A walking toy skier of 110 g pushes itself along with two poles, held in its turning hands. Design the pole.

- The hand has three fingers, each 4.2 mm wide, at 6.5 mm pitch. They grip a 4.3 mm shank from alternate sides.
- The pole must not slide along in the hand, but a child can unclip it and set it one step further up or down.
- The shoulder axis lies 42.4 mm to the side of the pole's line, and 33.6 mm back from the middle finger along it. The floor end must sweep a radius of 95 mm about that axis.
- The drive slips at 0.085 N m, all of which one pole may take.
- The floor end slides and grips on tables. Neither end may be sharp.
- 120,000 a year.

Four collars, 8 mm across and at the fingers' own 6.5 mm pitch, leave bays of 5 mm for the 4.2 mm fingers. The hand can't slide along, and the pole can be set one bay further either way.

The floor end is a 6.2 mm ball. Its centre is 47.7 mm past the middle finger, so it sweeps √(81.3² + 42.4²) + 3.1 = 95 mm. The whole pole is 72 mm long.

At slip the ball feels 0.085 / 0.095 = 0.9 N. That acts 39 mm from the nearest finger, and 35 N mm on a 4.3 mm round gives 4.5 MPa, which is little for ABS.

The mould parts lengthwise, so collars and ball need no slides. The 9.2 mm knob at the top would be the thickest lump, so it is cored from both sides to a 2 mm web. Left bare, these pockets would break out through the knob's round in four edges of about 47°, which is too sharp for the end that a child holds. So the pockets' rims are rounded by 0.3 mm.

CAD program (build123d, mm):

```python
"""Pole, along z from the knob's end at z = 0 down to the ball at the floor. The middle finger grips it at z = 21.25."""

from build123d import *

DRAFT = 1.0
POLE_LONG = 72
POLE_D = 4.3
BALL_D = 6.2
KNOB_D, KNOB_LONG, KNOB_WEB = 9.2, 5.8, 2
KNOB_POCKET, KNOB_RIM = (3.4, 6.4), 0.3  # the rim's radius takes off the sharp edges where a pocket meets the knob's round
RING_D, RING_THICK, RING_FIRST, RING_PITCH, RINGS = 8, 1.4, 11.5, 6.5, 4


def outline(corners, inset=0):
    """A polygon with rounded corners, moved in by inset."""
    with BuildSketch() as sketch:
        points = [corner[:2] for corner in corners]
        clockwise = sum((b[0] - a[0]) * (b[1] + a[1]) for a, b in zip(points, points[1:] + points[:1])) > 0
        Polygon(*(points[::-1] if clockwise else points), align=None)
        for x, y, *radius in corners:
            if any(radius):
                fillet(sketch.vertices().sort_by_distance((x, y, 0))[0], *radius)
        if inset:
            offset(amount=-inset, kind=Kind.INTERSECTION)
    return sketch.sketch


def span(x0, x1, y0, y1, radius=0):
    return outline([(x0, y0, radius), (x1, y0, radius), (x1, y1, radius), (x0, y1, radius)])


def rectangle(at, size, radius=0):
    return span(at[0] - size[0] / 2, at[0] + size[0] / 2, at[1] - size[1] / 2, at[1] + size[1] / 2, radius)


def pad(sketch, z0, z1, edge=0, taper=DRAFT):
    """The sketch drawn from z0 to z1, narrowing by its draft, with the far edge rounded."""
    with BuildPart() as part:
        extrude(Pos(0, 0, z0) * sketch, abs(z1 - z0), dir=(0, 0, 1))
        if taper:
            draft(part.faces().sort_by(Axis.Z)[1:-1], Plane.XY.offset(z0), taper)
        if edge:
            fillet(part.faces().sort_by(Axis.Z)[-1].edges(), edge)
        if z1 < z0:
            mirror(about=Plane.XY.offset(z0), mode=Mode.REPLACE)
    return part.part


def turned(profile, at=(0, 0)):
    """Corners (radius, z, rounding) revolved about the upright through at."""
    with BuildPart() as part:
        revolve(Pos(*at) * (Plane.XZ * outline(profile)), Axis((*at, 0), (0, 0, 1)))
    return part.part


r, ring, knob = POLE_D / 2, RING_D / 2, KNOB_D / 2
profile = [(0, 0), (knob, 0.1, 0.5), (knob, KNOB_LONG - 0.1, 0.5), (r, KNOB_LONG, 0.4)]
for z in (RING_FIRST + k * RING_PITCH for k in range(RINGS)):
    profile += [(r, z - RING_THICK / 2 - 0.05, 0.4), (ring, z - RING_THICK / 2 + 0.05, 0.5), (ring, z + RING_THICK / 2 - 0.05, 0.5), (r, z + RING_THICK / 2 + 0.05, 0.4)]
ball = POLE_LONG - BALL_D / 2
with BuildPart() as part:
    # turned so that the seam of the round faces lies between the knob's pockets
    add(turned([*profile, (r, ball), (0, ball)]).moved(Rot(0, 0, 90)))
    with Locations((0, 0, ball)):
        Sphere(BALL_D / 2)
    # the knob is cored from both sides down to a web
    for side in (1, -1):
        add(pad(rectangle((-KNOB_LONG / 2, 0), KNOB_POCKET, 0.4), side * (knob + 0.1), side * KNOB_WEB / 2).moved(Rot(0, 90, 0)), mode=Mode.SUBTRACT)
    # the pockets' rims are the holes in the knob's round
    knob_round = part.faces().filter_by(GeomType.CYLINDER).sort_by(Axis.Z)[0]
    fillet([edge for rim in knob_round.inner_wires() for edge in rim.edges()], KNOB_RIM)

result = part.part
```
